One sensor tells a grinder's controller that its swinging table has reached the forward end of its stroke. It looks at a steel pin under the table and needs a holder on the bed. Distances run forward from the pin's axis at that end of the stroke, and up from the bed's pad.

- Sensor: M12 x 1, 55 mm long, range 2 mm, held by two nuts 17 mm across flats. Its axis is level, 54 mm up, and points at the pin.
- Pin: 15.6 mm across.
- Pad: from 21 to 65 mm forward and 76 mm wide, with two M6 threads 47 mm forward and 20 mm to each side.
- A moving link reaches 20 mm forward, 30 to 41 mm up.
- The table's underside is 70 mm up.
- The sensor must be adjustable sideways, because the pin is round.

No load but vibration. 40 a year.

With no load to carry, a folded angle of 3.04 mm S235 sheet does the job. It is laser cut with its holes, bent once and zinc plated, and needs no tooling at 40 a year.

The upright stands 25 mm forward of the pin's axis, so the link's end passes it with 5 mm to spare. It is 67 mm high. That puts 13 mm of sheet above the sensor's axis, more than the nut's 9.8 mm corner radius, and still leaves 3 mm under the sliding table.

The sensor sits in a level slot, 12.5 mm high and 18.5 mm long, which lets it shift 3 mm each way until it points at the middle of the pin. The two nuts set the gap.

The foot points away from the pin, out of the link's reach. Its two 6.6 mm holes lie 20 mm to each side, so a key comes down past the sensor and its nuts.

The part in build123d (millimetres):

```python
"""Swing switch bracket. Its origin lies on the pad, at the upright's face, 25 mm forward of the pin's axis; +y points back to the pin, and +z up."""

import math
from build123d import *

PLATE = 3.04
PAD_Z = 880
SWITCH_SLOT = 6
SWING_SWITCH_Z = 934
SWITCH_FOOT = -22
SWING_SWITCH_FEET = (-20, 20)
RIGHT = (1, 0, 0)
REAR = (0, 1, 0)
CUT = Mode.SUBTRACT


def side_view(x=0, y0=0, z0=0):
    """A sketch plane in the machine's y and z, for a piece whose origin lies at y0, z0."""
    return Plane(origin=(x, -y0, -z0), x_dir=REAR, z_dir=RIGHT)


def boss(d, z0, z1, at=((0, 0),), mode=Mode.ADD):
    with Locations(*[(x, y, (z0 + z1) / 2) for x, y in at]):
        Cylinder(d / 2, abs(z1 - z0), mode=mode)


def bore(d, z0, z1, at=((0, 0),)):
    boss(d, z0, z1, at, CUT)


def run(path, t=0, shift=0):
    """Lines and arcs along corners (u, v) or (u, v, radius), shift to their left. In sheet of thickness t a plain corner is a bend of inner radius t."""
    points = [Vector(*corner[:2]) for corner in path]
    ways = [(b - a).normalized() for a, b in zip(points, points[1:])]
    aside = [Vector(-way.Y, way.X) * shift for way in ways]
    edges, last = [], points[0] + aside[0]
    for k, corner in enumerate(path[1:-1]):
        turn = math.atan2(ways[k].cross(ways[k + 1]).Z, ways[k].dot(ways[k + 1]))
        radius = corner[2] if len(corner) > 2 else 2 * t if turn > 0 else t
        reach = radius * math.tan(abs(turn) / 2)
        start, end = points[k + 1] - ways[k] * reach + aside[k], points[k + 1] + ways[k + 1] * reach + aside[k + 1]
        edges.append(Edge.make_line(last, start))
        if radius:
            edges.append(Edge.make_tangent_arc(start, ways[k], end))
        last = end
    return [*edges, Edge.make_line(last, points[-1] + aside[-1])]


def folded(path, t):
    """The section of a bent sheet that lies to the left of its path."""
    near, far = run(path, t), run(path, t, t)
    return Face(Wire([*near, Edge.make_line(near[-1] @ 1, far[-1] @ 1), *far[::-1], Edge.make_line(far[0] @ 0, near[0] @ 0)]))


xs = [0]
z = SWING_SWITCH_Z - PAD_Z
feet = SWING_SWITCH_FEET

x0, x1 = min(*xs, *feet) - 14, max(*xs, *feet) + 14
with BuildPart() as bracket:
    with BuildSketch(side_view(x0)):
        add(folded([(-36, 0), (0, 0), (0, z + 13)], PLATE))
    extrude(amount=x1 - x0)
    with BuildSketch(Plane.XZ):  # each switch is set along its slot
        with Locations(*[(x, z) for x in xs]):
            SlotCenterToCenter(SWITCH_SLOT, 12.5)
    extrude(amount=PLATE, mode=CUT)
    bore(6.6, 0, PLATE, [(x, SWITCH_FOOT) for x in feet])

result = bracket.part
```
